- Job: the top of a three-legged shore stand that carries and centres a 53 kg buoy. 20 a year.
- Datum: the stand's upright axis; angles are seen from above.
- The buoy's 219.1 mm tube comes down through the middle, lowered by hand hoist. It should end within 3 mm of centre.
- The buoy rests on a flat ring, 221 mm inside and 376 mm outside, with a thin cushion between.
- Three 32 mm aluminium legs meet the underside at radius 192 mm, at 84°, 204° and 324°, leaning out 11°.
- A snap hook, 116 × 58 × 14 mm, on a 6 mm rope must go down through the top before the buoy is lowered. The rope then hangs at radius 195 mm, at 264°, free of the buoy.
- Load: 520 N. Outdoors, salt spray.

The part is a flat plate with openings, so I laser-cut it from 10 mm 6061 aluminium, which welds to the legs, and anodise the finished stand.

The bore is 224 mm, leaving 2.45 mm round the tube. A 7 mm bevel, milled after the laser cutting, opens it to 238 mm, so the tube may arrive 9 mm off centre and still slide in.

The hook passes on its side through a 40 × 130 mm window at radius 145 mm. A 12 mm slot leads from there to radius 195 mm, where the rope clears the buoy's 188 mm edge. Both lie midway between two legs.

That is also the weakest place. A third of the weight at mid-span between legs gives 173 × 333 / 4 = 14,400 N mm. The 21.5 mm strip outside the slot alone would see about 40 MPa, which welded 6061 carries.

The 445 mm outside leaves 14 mm beyond each leg for its weld.

CAD program (build123d, mm):

```python
"""Stand ring."""

from build123d import *

RING_D, RING_T = 445, 10
RING_BORE = 224
RING_LEAD = 7
WINDOW_SIZE, WINDOW_R, WINDOW_CORNER = (40, 130), 145, 12  # lets the snap hook through
ROPE_SLOT_W, ROPE_SLOT_R, ROPE_SLOT_ANGLE = 12, 195, 264  # midway between two legs


def stand_outline(bore):
    with BuildSketch() as outline:
        Circle(RING_D / 2)
        Circle(bore / 2, mode=Mode.SUBTRACT)
        with PolarLocations(WINDOW_R, 1, ROPE_SLOT_ANGLE):
            RectangleRounded(*WINDOW_SIZE, WINDOW_CORNER, mode=Mode.SUBTRACT)
        with PolarLocations((WINDOW_R + ROPE_SLOT_R) / 2, 1, ROPE_SLOT_ANGLE):
            SlotCenterToCenter(ROPE_SLOT_R - WINDOW_R, ROPE_SLOT_W, mode=Mode.SUBTRACT)
    return outline.sketch


with BuildPart() as ring:
    extrude(stand_outline(RING_BORE), amount=RING_T)
    with Locations((0, 0, RING_T)):
        CounterSinkHole(RING_BORE / 2, RING_BORE / 2 + RING_LEAD, RING_T, 90)

result = ring.part
```
